- Closes the round cup at the back of a motor, over a resolver and its plugs, and comes off for service.
- Datum: the cup's flat rim and the shaft axis.
- The rim runs from radius 38.5 to 42.8. Four M3 threads lie outside it at radius 46, 90° apart.
- The turning shaft's Ø17 tail stands 1.5 mm out past the rim, in the middle.
- A stock O-ring of 80 x 1.5 mm is to seal the joint.
- No part may reach more than 23 mm behind the rim.
- No load but handling; coolant splash, IP65.
- 20,000 a year.

Nothing here needs a machined fit, so I design the cover to be used as cast, in A380, with no cutting at all.

The shaft's tail comes out past the rim, so a flat plate would foul it. The middle is domed to 5.5 mm outside with a 2.2 mm roof, which leaves 1.8 mm above the tail. The edge is 3 mm thick where the screws pull.

The O-ring lies in a groove in the cover, 2.1 wide and 1.15 deep, centred on the rim's 4.3 mm width. The 1.5 mm cord is squeezed by 0.35 mm, or 23%. A 2 mm lip with 0.25 mm of play enters the cup and centres the cover before the screws go in. The groove and screw holes are drafted, and one side of the outline is cut flat for the gate.

The model, in build123d:

```python
"""Rear cover."""

import functools
import math
from build123d import *

DRAFT_IN = 3
CLEARANCE = {2.5: 2.9, 3: 3.4, 4: 4.5, 5: 5.5}
GLAND_DEPTH = 1.15
GLAND_W = 2.1
CUP_IN_R = 38
CUP_OUT_R = 42.8
COVER_SCREW, COVER_LUG_R = (46, 75), 3.6
COVER_T, COVER_WALL, COVER_H, COVER_LIP = 3, 2.2, 5.5, 2


def lean(length, degrees):
    return length * math.tan(math.radians(degrees))


def polar(radius, degrees):
    return radius * math.cos(math.radians(degrees)), radius * math.sin(math.radians(degrees))


def pattern(radius, first, count):
    return [polar(radius, first + 360 / count * k) for k in range(count)]


def outline(corners):
    """A sketch through corners (x, y) or (x, y, radius)."""
    anticlockwise = sum(a[0] * b[1] - b[0] * a[1] for a, b in zip(corners, [*corners[1:], corners[0]])) > 0
    with BuildSketch() as sketch:
        Polygon(*[c[:2] for c in corners[::1 if anticlockwise else -1]], align=None)
        for x, y, *radius in corners:
            if radius and radius[0]:
                fillet(sketch.vertices().sort_by_distance((x, y, 0))[0], radius[0])
    return sketch.sketch


def oblong(x0, x1, y0, y1, radius=0):
    return outline([(x0, y0, radius), (x1, y0, radius), (x1, y1, radius), (x0, y1, radius)])


def facing_up(points, z):
    return Locations(*[(x, y, z) for x, y in points])


def spun(corners):
    """A body of revolution about z, from corners (radius, z)."""
    with BuildPart() as body:
        revolve(Plane.XZ * outline(corners), Axis.Z)
    return body.part


def peg(d, height, draft, radius=0):
    """A drafted boss that stands on z = 0, or, with a negative height, a core pin that goes down from it."""
    return spun([(0, 0), (d / 2, 0), (d / 2 - lean(abs(height), draft), height, radius), (0, height)])


COVER_GLAND_R = (CUP_IN_R + 0.5 + CUP_OUT_R) / 2
COVER_R, COVER_HOLES = CUP_OUT_R + 0.4, pattern(COVER_SCREW[0], 45, 4)


def cover_section():
    with BuildSketch() as section:
        Circle(COVER_R)
        with Locations(*COVER_HOLES):
            Circle(COVER_LUG_R + 0.4)
        fillet(section.vertices().filter_by(lambda v: abs(math.hypot(v.X, v.Y) - COVER_R) < 0.01 and abs(v.Y) > 1), 1.5)
        add(oblong(CUP_OUT_R, 2 * COVER_R, -COVER_R, COVER_R), mode=Mode.SUBTRACT)  # flat for the gate
    return section.sketch


@functools.cache
def make_rear_cover():
    lip, a, b = CUP_IN_R + 0.25, COVER_GLAND_R - GLAND_W / 2, COVER_GLAND_R + GLAND_W / 2
    with BuildPart() as cover:
        extrude(cover_section(), COVER_T, taper=DRAFT_IN)
        add(spun([(0, COVER_T), (CUP_IN_R + 3.5, COVER_T), (CUP_IN_R + 2, COVER_T + 0.1, 2), (CUP_IN_R, COVER_H, 2), (0, COVER_H)]))
        add(spun([(0, 0), (lip, 0), (lip - 0.1, 0.5 - COVER_LIP), (lip - 0.5, -COVER_LIP), (0, -COVER_LIP)]))
        add(spun([(0, -COVER_LIP), (lip - 1.9, -COVER_LIP), (lip - 2.4, COVER_H - COVER_WALL, 1.5), (0, COVER_H - COVER_WALL)]), mode=Mode.SUBTRACT)
        add(spun([(a - 0.05, 0), (b + 0.05, 0), (b - 0.05, GLAND_DEPTH), (a + 0.05, GLAND_DEPTH)]), mode=Mode.SUBTRACT)
        with facing_up(COVER_HOLES, COVER_T):
            add(peg(CLEARANCE[3] + 0.4, -COVER_T, DRAFT_IN), mode=Mode.SUBTRACT)
    return cover.part


result = make_rear_cover()
```
